Two parallel frame rails of a spraying drone need a tie between them, in the gap between the lift-out tank and the battery.

- The rails' inner faces are 268 mm apart; the rails are 40 mm high.
- The rails accept fixings through their full width, 15 mm above and below mid-height.
- Measured from the tie's centre plane at rail height, the tank's wall is 8 mm ahead and the battery's 9 mm behind. Both slide vertically past it.
- It keeps the rails parallel and stops them from rolling. In a sideways jolt of 1 g the tank's contents push one rail with 216 N.
- Mist of fertiliser and pesticide reaches it.
- 3,000 are needed a year.

The gap allows little thickness but the full height of the rails, so the bar is 12 mm thick and 40 mm high. That leaves 2 mm to the tank and 3 mm to the battery; whether the full tank bulges into its gap has to be tested.

I extrude it in 6063-T6 and saw it to 268 mm. Two round ports of 4.2 mm run through the section at the rails' fixing heights. They are already the tapping size for M5, so each end needs only a tap, with 12 mm of thread. A solid bar would need four drillings.

Screws 30 mm apart at each end resist the rails' roll; one in the middle would clamp with half the force, and the bar could turn about it. The 216 N push is small for this section, so the middle is hollowed by an 8 × 16 mm void to save mass. Outer corners have a 3 mm radius, and the bar is anodised.

The part in build123d (millimetres):

```python
"""Cross bar, centred on the origin: x runs back towards the battery, y up and z along the bar."""

import math
from collections import namedtuple
from build123d import *

RAIL_Y = 154
RAIL_W = 20
RAIL_H = 40
RAIL_IN, TOP = RAIL_Y - RAIL_W, RAIL_H / 2
CHAMBER_AT = 15
BAR_W = 12
Z = Vector(0, 0, 1)
SIDES = (-1, 1)
PITCH = {3: 0.5, 4: 0.7, 5: 0.8, 6: 1}


def outline(points):
    """A closed sketch through corners (x, y) or (x, y, radius)."""
    face = Face(Wire.make_polygon([p[:2] for p in points]))
    for p in points:
        if len(p) > 2 and p[2]:
            face = face.fillet_2d(p[2], [face.vertices().sort_by_distance((p[0], p[1], 0))[0]])
    return face if face.normal_at().Z > 0 else -face


def rect(x0, x1, y0, y1, r=0):
    return outline([(x0, y0, r), (x1, y0, r), (x1, y1, r), (x0, y1, r)])


def disc(d, x=0, y=0):
    return Face(Wire.make_circle(d / 2, Plane((x, y, 0))))


def prism(sketch, z0, z1, draft=0, on=Plane.XY):
    """The sketch extruded from z0 to z1; with draft it narrows towards z1."""
    rise = Vector(0, 0, abs(z1 - z0))
    solid = Solid.extrude_taper(sketch, rise, draft) if draft else Solid.extrude(sketch, rise)
    return on.location * Pos(0, 0, z0) * (solid if (solid.center().Z > 0) == (z1 > z0) else solid.mirror(Plane.XY))


def pad(sketch, z0, z1, draft=0, on=Plane.XY):
    add(prism(sketch, z0, z1, draft, on))


def pocket(sketch, z0, z1, draft=0, on=Plane.XY):
    add(prism(sketch, z0, z1, draft, on), mode=Mode.SUBTRACT)


def cut(*solids):
    add(list(solids), mode=Mode.SUBTRACT)


def turned(profile):
    """The profile, corners (radius, z), revolved about z."""
    return Solid.revolve(Plane.XZ * outline(profile), 360, Axis.Z)


Hole = namedtuple("Hole", "at way d depth tap thread ream", defaults=(0, 0, 0))


def tapped(at, way, size, thread):
    """A tapped hole with room for the tap under its thread."""
    return Hole(Vector(at), way, round(size - PITCH[size], 1), thread + 2 * PITCH[size] + 0.3 * size, size, thread)


def drill(holes):
    """Drilled, reamed and tapped holes. The depth is that of the drill's tip."""
    tools = []
    for h in holes:
        r, wide, full = h.d / 2, (h.tap or h.ream) / 2, h.depth - h.d / 2 / math.tan(math.radians(59))
        deep = h.thread or full - 0.5
        mouth = [(wide, -1), (wide, deep), (r, deep)] if wide else [(r, -1)]
        tools.append(Plane(h.at, z_dir=h.way).location * turned([(0, -1), *mouth, (r, full), (0, h.depth)]))
    cut(*tools)


def bar_section():
    return rect(-BAR_W / 2, BAR_W / 2, -TOP, TOP, 3), [rect(-4, 4, -8, 8, 2), *[disc(4.2, 0, s * CHAMBER_AT) for s in SIDES]]


def bar_holes():
    return [tapped((0, s * CHAMBER_AT, e * RAIL_IN), -e * Z, 5, 12) for s in SIDES for e in SIDES]


outer, voids = bar_section()
with BuildPart() as bar:
    pad(outer, -RAIL_IN, RAIL_IN)
    for void in voids:
        pocket(void, -RAIL_IN, RAIL_IN)
    drill(bar_holes())

result = bar.part
```
